To meter and stop the grain under a drone's hopper, this part turns on a fixed plate that has three windows, each 54° wide between radii of 22 and 60 mm and spaced at 120°. It runs on a 19.9 mm bush at the centre and is driven through 60° by a 17-tooth pinion of module 2, whose axis is 89 mm away and whose teeth begin 0.4 mm above the plate; the throat's wall above leaves 2.4 mm over the plate. The pinion gives up to 2 N m, grain of 0.5 to 5 mm rubs on the part all day in damp fertilizer dust, and the yearly need is 2,000.

A flat disc with the same three windows opens fully at one end of its travel. After 60° its lands cover the plate's windows with 6° to spare at each edge.

At 89 mm from a 17-tooth pinion, module 2 calls for a 72-tooth wheel. Only 60° of it is used, so 18 teeth are cut and the rest of the rim stays plain at 69.5 mm radius. The pinion's 2 N m gives 118 N at the teeth. On the 1.6 mm that mesh, this bends them at roughly 90 MPa.

The disc is 2 mm thick and leaves 0.4 mm under the throat. The bore is 20.3 mm, loose enough for dust. Laser cutting makes teeth and windows in one pass without a tool. I choose 420 stainless because it hardens, here to 48 HRC, against the grit.

CAD program (FreeCAD, mm):

```python
"""Gate."""

import math
import FreeCAD as App
import Part
from FreeCAD import Vector

GATE_T = 2
GATE_R = 69.5
PORT_R = (22, 60)
PORT_ANGLE = 54
GATE_BUSH_D = 20
MODULE = 2
GATE_TEETH = 72


def sin(a):
    return math.sin(math.radians(a))


def cos(a):
    return math.cos(math.radians(a))


def polar(r, a):
    return Vector(r * cos(a), r * sin(a), 0)


def arc(a, b, c):
    return Part.Arc(a, b, c).toShape()


def ports():
    r0, r1 = PORT_R
    faces = []
    for a in (90, 210, 330):
        inner = [polar(r0, a + k * PORT_ANGLE / 2) for k in (-1, 0, 1)]
        outer = [polar(r1, a + k * PORT_ANGLE / 2) for k in (-1, 0, 1)]
        faces.append(Part.Face(Part.Wire([
            arc(*inner),
            Part.makeLine(inner[2], outer[2]),
            arc(*reversed(outer)),
            Part.makeLine(outer[0], inner[0]),
        ])))
    return faces


def tooth(teeth, angle):
    """One involute tooth, 20 degrees, with 0.3 of backlash in the pair."""
    r = MODULE * teeth / 2
    base, tip, root = r * cos(20), r + MODULE, r - 1.25 * MODULE

    def inv(radius):
        return math.degrees(math.sqrt((radius / base) ** 2 - 1) - math.acos(base / radius))

    def half(radius):
        return 90 / teeth - math.degrees(0.075 / r) + inv(r) - inv(radius)

    start = max(base, root)
    radii = (start, (2 * start + tip) / 3, tip)
    return [[polar(q, angle + s * half(q)) for q in radii] for s in (-1, 1)]


def gate_face():
    angles = [90 + (k + 0.5) * 360 / GATE_TEETH for k in range(-15, 3)]
    teeth = [tooth(GATE_TEETH, a) for a in angles]
    edges = []
    for i, (rising, falling) in enumerate(teeth):
        edges.append(arc(*rising))
        edges.append(Part.makeLine(rising[2], falling[2]))
        edges.append(arc(*reversed(falling)))
        # along the rim to the next tooth; the last one goes round to the first
        if i + 1 < len(teeth):
            middle = (angles[i] + angles[i + 1]) / 2
        else:
            middle = (angles[i] + angles[0] + 360) / 2
        following = teeth[(i + 1) % len(teeth)][0]
        edges.append(arc(falling[0], polar(GATE_R, middle), following[0]))
    return Part.Face(Part.Wire(edges))


up = Vector(0, 0, GATE_T)
openings = [port.extrude(up) for port in ports()]
openings.append(Part.makeCylinder(GATE_BUSH_D / 2 + 0.15, GATE_T))

result = gate_face().extrude(up).cut(openings)
Part.show(result)
```
